Please design the fixing that joins a drone's plastic canopy to its hub plate at six places, 1,800 pieces a year.

Take the plate's top as height zero. The plate is 3 mm thick, with two 3.4 mm holes 11 mm apart, side by side along the canopy wall, for M3 x 6 screws from below. The holes lie 13 mm inboard of the wall's inner face, measured 20 mm up. The wall is 2.5 mm thick and leans inward by 1° as it rises. One M3 x 8 screw comes through it level, 8 mm above the plate, midway between the two holes. Nobody can reach a nut once the canopy is on.

Canopy and camera weigh 0.8 kg at most. Allowing a 10 g jolt shared by six, each fixing sees 13 N. Expect spray mist.

With no access behind, the bracket itself must hold the threads. A 20 mm length sawn from 20 x 20 x 3 extruded angle in 6063-T6 does this with three tapped holes and no bending. It is tumbled and anodised against the mist.

The foot has two M3 threads 13 mm from the upright's face and 11 mm apart. Two screws stop it turning when the canopy screw is tightened. An M3 x 6 screw passes the 3 mm plate and fills the 3 mm of thread.

The upright has one M3 thread 8 mm up. Its face stays square, so the leaning wall touches it at the top and stands 20 x tan 1° = 0.35 mm clear at the foot, which the plastic takes up. At 13 N the 3 mm leg is far stronger than needed; its thickness is there for the threads.

CAD program (CadQuery, mm):

```python
"""Canopy bracket."""

import cadquery as cq

BRACKET_LEG, BRACKET_T, BRACKET_L, BRACKET_FOOT, BRACKET_PITCH, BRACKET_HOLE = 20, 3, 20, 13, 11, 8  # canopy brackets

bracket = (
    cq.Workplane("XZ")
    .polyline([(0, 0), (BRACKET_LEG, 0), (BRACKET_LEG, BRACKET_T), (BRACKET_T, BRACKET_T), (BRACKET_T, BRACKET_LEG), (0, BRACKET_LEG)])
    .close()
    .extrude(BRACKET_L / 2, both=True)
    .faces("<Z")
    .workplane(origin=(0, 0, 0))
    .pushPoints([(BRACKET_FOOT, side * BRACKET_PITCH / 2) for side in (1, -1)])
    .hole(2 * 1.5)
    .faces("<X")
    .workplane(origin=(0, 0, BRACKET_HOLE))
    .hole(2 * 1.5)
)

result = bracket
```
